The hub joins a robot's wrist head to its bearing and its drive gear, and a second shaft runs through its middle. Heights count from the head's seat toward the forearm.

- Wrist head: a 75 mm bore, 2 mm deep, round the seat; inside it a recess 53.5 mm across, more than 15 mm deep.
- Lip seal on a 75 mm track, from 3.5 to 7.5 mm.
- Crossed roller bearing 70 × 86 × 8 from 9 mm up; a shim and the ring gear clamp its inner ring from above.
- Ring gear: 70 mm pilot bore from 17.5 to 20 mm. Six M4 screws on a 62 mm circle run from it through to the head.
- Inner shaft: two angular contact bearings 15 × 35 × 11, back to back, from -8 to 3 and from 6 to 17 mm.
- Peak torque 45 N m; gear forces of about 0.8 kN on the inner shaft.
- 300 a year.

Five fits share one axis here, and any error between them shows up in the gear meshes. The hub is therefore one piece, turned from tempered 42CrMo4, with bearing seats, pilot and seal track ground in one holding.

Outside, a 75 mm collar serves three neighbours: its first 2 mm centre the hub in the head, the lip seal runs on its middle, and its end is the bearing's shoulder. Above it the 70 mm seat runs on to 19 mm, so the same ground surface also centres the ring gear. Below the collar a 44 mm tube reaches into the head round the lower inner bearing.

A 3 mm web, bored to 30 mm, separates the two inner bearings and carries both outer rings.

The M4 screws pass through plain holes and clamp gear, bearing, hub and head together. At 4 kN each they hold 6 × 4,000 × 0.12 × 0.031 = 89 N m by friction, twice the peak.

The part in CadQuery (millimetres):

```python
"""J5 hub. z counts from the centre of the wrist: the head's seat, from which the brief counts, is at z = 51."""

import cadquery as cq

K5 = 0.01  # interference of a bearing ring
CLEARANCE = {4: 4.5}
J5_BEARING_Z, HUB_SEAT = 60, 51
CROSS_BEARING_OUTSIDE, CROSS_BEARING_WIDTH = 35, 11
CROSS_BEARINGS_Z = (43, 57)
HUB_WEB = (CROSS_BEARINGS_Z[0] + CROSS_BEARING_WIDTH, CROSS_BEARINGS_Z[1])
HUB_END = 70
CHAMFER = 0.3

# outside
hub = (
    cq.Workplane("XY", origin=(0, 0, CROSS_BEARINGS_Z[0]))
    .circle(44 / 2)
    .extrude(HUB_SEAT - CROSS_BEARINGS_Z[0])
    .faces(">Z")
    .workplane()
    .circle(75 / 2)
    .extrude(J5_BEARING_Z - HUB_SEAT)
    .faces(">Z")
    .workplane()
    .circle((70 + K5) / 2)
    .extrude(HUB_END - J5_BEARING_Z)
)

# bore, with a bearing seat on each side of the web
hub = (
    hub.faces(">Z")
    .workplane()
    .hole(30)
    .faces(">Z")
    .workplane()
    .hole(CROSS_BEARING_OUTSIDE - K5, HUB_END - HUB_WEB[1])
    .faces("<Z")
    .workplane()
    .hole(CROSS_BEARING_OUTSIDE - K5, HUB_WEB[0] - CROSS_BEARINGS_Z[0])
)

# free corners: both ends, the web and the flange
hub = (
    hub.edges("<Z or >Z")
    .chamfer(CHAMFER)
    .edges("%CIRCLE")
    .edges(cq.selectors.RadiusNthSelector(0))
    .chamfer(CHAMFER)
    .edges("%CIRCLE")
    .edges(cq.selectors.RadiusNthSelector(-1))
    .chamfer(CHAMFER)
)

# clearance holes for the M4 hub bolts
bolt_holes = (
    cq.Workplane("XY", origin=(0, 0, HUB_SEAT))
    .polarArray(62 / 2, 30, 360, 6)
    .circle(CLEARANCE[4] / 2)
    .extrude(HUB_END - HUB_SEAT)
)

result = hub.cut(bolt_holes)
```
